This part closes a robot's tail, ties body and upper deck together, and holds the battery. Take x from the body's rear face, z from the floor and y from the middle. The body has M3 threads at y = ±45, z = 61 and 74 mm; the deck, flush with the body and topped at z = 135, has them at y = ±50, z = 125.5. The pack measures 23 x 139 x 43 mm and weighs 280 g. Its leads leave at the left end, and it must lift out upward by hand. Two soft foam strips, 8 x 32 mm and 6 mm thick, steady it when squeezed by a quarter. Its 16 x 8 mm plug passes forward near y = -74, z = 110. Rear wheels of 48.5 mm radius turn about x = -47.5, z = 48.5, outward from y = ±83.5. We build 20 a year.

I print plate and battery pocket as one PETG piece, standing upright so that the pocket opens upward. The plate is 5 mm thick. The pocket is 25.5 x 142 mm inside and 45 mm deep, so the pack sits 2 mm below the rim.

The pack leaves 2.5 mm of room in front. With 2 mm recesses for the foam that makes 4.5 mm, three quarters of the strips' 6 mm. Two 20 mm holes in the floor let fingers push the pack up. A 12 mm slot at the left end frees its leads. The cable hole is 19 mm because the plug's diagonal is √(16² + 8²) = 17.9 mm.

The body screws lie inside the pocket, so 7.5 mm holes in its rear wall let the driver through. The lower corners are cut back to clear the wheels by 1 mm.

The model, in build123d:

```python
"""Rear plate. The rear plate with the battery's pocket, whose left end is slotted for the leads. Two fingers push the pack up through the holes in its floor.
Here x starts midway between the axles, so the body's rear face lies at x = 145; z = 0 is the floor."""

from build123d import *

SIDES = (-1, 1)
CLEAR_M3 = 3.4
WHEELBASE, TRACK, WHEEL_R = 195, 212, 48.5
SHELL_REAR = 145
REAR_SCREWS = [(s * 45, z) for s in SIDES for z in (61, 74)]
WHEEL_HALF = 22.5
DECK_TOP = 135
DECK_T = 5
DECK_UNDER = DECK_TOP - DECK_T
SUNK_M3 = 6.72
DECK_LUGS = [(s * 50, DECK_UNDER - 4.5) for s in SIDES]
PLATE_T, PLATE_HALF, PLATE_BOTTOM = 5, 88, 48.5
WHEEL_GAP, DRIVER_HOLE = 1, 7.5
CABLE_HOLE, CABLE_HOLE_D = (-74, 110), 19
POCKET_REAR, POCKET_TOP, POCKET_WALL, POCKET_HALF, LEAD_SLOT = 180, 98, 4.5, 71, 12
PLATE_BACK = SHELL_REAR + PLATE_T
POCKET_LEAD_IN = 1
PACK_Z = PLATE_BOTTOM + POCKET_WALL
FINGER_HOLES, FINGER_HOLE_D = [((PLATE_BACK + POCKET_REAR - POCKET_WALL) / 2, s * 30) for s in SIDES], 20
PAD_W = 8
PAD_L = 32
PAD_RECESS = 2
PADS = [(s * 58, PACK_Z + 8) for s in SIDES]


def frame(origin, z_dir, x_dir=None):
    return Plane(origin=origin, x_dir=x_dir, z_dir=z_dir).location


def rod(d, z0, z1, at=(0, 0)):
    return Solid.make_cylinder(d / 2, z1 - z0, Plane((*at, z0)))


def brick(x0, x1, y0, y1, z0, z1):
    return Solid.make_box(x1 - x0, y1 - y0, z1 - z0, Plane((x0, y0, z0)))


with BuildPart() as plate:
    add([brick(SHELL_REAR, PLATE_BACK, -PLATE_HALF, PLATE_HALF, PLATE_BOTTOM, DECK_TOP), brick(PLATE_BACK, POCKET_REAR, -PLATE_HALF, PLATE_HALF, PLATE_BOTTOM, POCKET_TOP)])
    add(brick(PLATE_BACK, POCKET_REAR - POCKET_WALL, -POCKET_HALF, POCKET_HALF, PACK_Z, POCKET_TOP), mode=Mode.SUBTRACT)
    rim = plate.edges().filter_by_position(Axis.Z, POCKET_TOP, POCKET_TOP)
    chamfer([e for e in rim if abs(e.center().X - POCKET_REAR + POCKET_WALL) < 0.01], POCKET_LEAD_IN)
    add([rod(FINGER_HOLE_D, PLATE_BOTTOM, PACK_Z, p) for p in FINGER_HOLES], mode=Mode.SUBTRACT)
    add([brick(PLATE_BACK - PAD_RECESS, PLATE_BACK, y - PAD_W / 2 - 0.2, y + PAD_W / 2 + 0.2, z - 0.2, z + PAD_L + 0.2) for y, z in PADS], mode=Mode.SUBTRACT)
    add(brick(PLATE_BACK, PLATE_BACK + LEAD_SLOT, -PLATE_HALF, 0, PACK_Z, POCKET_TOP), mode=Mode.SUBTRACT)
    add(frame((SHELL_REAR, *CABLE_HOLE), (1, 0, 0)) * rod(CABLE_HOLE_D, 0, PLATE_T), mode=Mode.SUBTRACT)
    add([frame((POCKET_REAR, y, z), (-1, 0, 0)) * rod(DRIVER_HOLE, 0, POCKET_WALL) for y, z in REAR_SCREWS], mode=Mode.SUBTRACT)  # driver holes
    for s in SIDES:  # the lower corners keep clear of the rear wheels
        add(frame((WHEELBASE / 2, s * TRACK / 2, WHEEL_R), (0, -s, 0)) * rod(2 * (WHEEL_R + WHEEL_GAP), 0, WHEEL_HALF + 2 * WHEEL_GAP), mode=Mode.SUBTRACT)
    for y, z in REAR_SCREWS + DECK_LUGS:
        place = frame((PLATE_BACK, y, z), (-1, 0, 0))
        add([place * rod(CLEAR_M3, 0, PLATE_T), place * Solid.make_cone(SUNK_M3 / 2, 1.5, SUNK_M3 / 2 - 1.5)], mode=Mode.SUBTRACT)

result = plate.part
```
